- This part carries the gear motor of an animatronic figure and lets it come out as a unit for service.
- Datum: the crank's level axis. "Back" is toward the service opening, which is about 290 mm wide and 500 mm high, with a 76 mm post standing in its middle.
- Reducer: 60 mm spigot on the axis; four M6 threads on a 75 mm circle, at 45 degrees to the vertical. With its motor it weighs 5.3 kg. The motor hangs below, 40 mm in front of the axis; its 90 mm flange, 62 to 76 mm below the axis, stands 6 mm past the reducer's mounting face, on the plate's side.
- Fixed bracket: M8 threads in two steel edges, 16 and 36 mm back from the axis and 68 mm above and below it.
- Crank disc: 84 mm in diameter. A proximity sensor looks at its rim from the front, 2 mm away. The sensor is 36 mm long and 18 mm wide, and its two M3 screws lie 12 and 26 mm behind its face.
- Load: 45 N m about the axis, and about 3 kN across it in a storm.
- Damp air, -20 to +40 °C.
- 20 a year.

Reducer, crank and sensor have to keep their places relative to each other when the drive is changed, so one flat plate locates all three. It is 8 mm S235, laser-cut and zinc plated.

A 60.3 mm hole centres the reducer's spigot. Four 6.6 mm holes take its screws, and four 9 mm holes take the bracket's M8 screws. Those four clamp the plate so that friction carries the load: at about 16 kN each and a friction of 0.15, they hold 9.6 kN against about 3 kN.

Above and below, the plate reaches 79 mm from the axis, 11 mm past the centres of the bracket's screws. Toward the front it tapers to a toe 84 mm out, just long enough for the sensor. The sensor's holes, 56 and 70 mm from the axis, are tapped M3, and 8 mm of plate gives them ample thread. The plate stands on edge, 131 mm deep and 158 mm high, so it passes the service opening beside the post.

The model, in CadQuery:

```python
"""Motor plate. Gear motor, crank and sensor are put on it at the bench, and go through the service opening as one.

It is drawn flat: z is the crank's axis, x points back and y up. The reducer lies against z = 0.
CRANK_Y and ARM_SCREW_YS count from a plane 10 mm in front of the axis.
"""

import math
import cadquery as cq

CLEAR = {3: 3.4, 4: 4.5, 5: 5.5, 6: 6.6, 8: 9, 10: 11}
CRANK_Y = 10
ARM_RISE = 68
ARM_SCREW_YS = (26, 46)
MOTOR_PLATE_T, MOTOR_PLATE_TOE, PAD_MARGIN = 8, (-84, 16), 11
GEAR_SPIGOT = 60
GEAR_PCD = 75
CRANK_D = 84
SENSOR_GAP = 2
SENSOR_HOLES = (12, 26)


def sin(degrees):
    return math.sin(math.radians(degrees))


def cos(degrees):
    return math.cos(math.radians(degrees))


GEAR_HOLES = [(GEAR_PCD / 2 * cos(b), GEAR_PCD / 2 * sin(b)) for b in (45, 135, 225, 315)]
SENSOR_FACE = -CRANK_D / 2 - SENSOR_GAP
SENSOR_SCREWS = [(SENSOR_FACE - x, 0) for x in SENSOR_HOLES]
PLATE_SCREWS = [(y - CRANK_Y, way * ARM_RISE) for way in (1, -1) for y in ARM_SCREW_YS]
PAD_FROM, PAD_TO, PAD_TOP = ARM_SCREW_YS[0] - CRANK_Y - PAD_MARGIN, ARM_SCREW_YS[1] - CRANK_Y + PAD_MARGIN, ARM_RISE + PAD_MARGIN

half = [(PAD_TO, PAD_TOP), (PAD_FROM, PAD_TOP), (-10, 50), MOTOR_PLATE_TOE]
plate = (
    cq.Workplane("XY")
    .polyline(half + [(x, -y) for x, y in reversed(half)])
    .close()
    .extrude(MOTOR_PLATE_T)
    .edges("|Z")
    .fillet(6)
    .faces(">Z")
    .workplane(origin=(0, 0, 0))
    .pushPoints([(0, 0)])
    .hole(GEAR_SPIGOT + 0.3)
    .pushPoints(PLATE_SCREWS)
    .hole(CLEAR[8])
    .pushPoints(GEAR_HOLES)
    .hole(CLEAR[6])
    .pushPoints(SENSOR_SCREWS)
    .hole(3)  # M3
)

result = plate
```
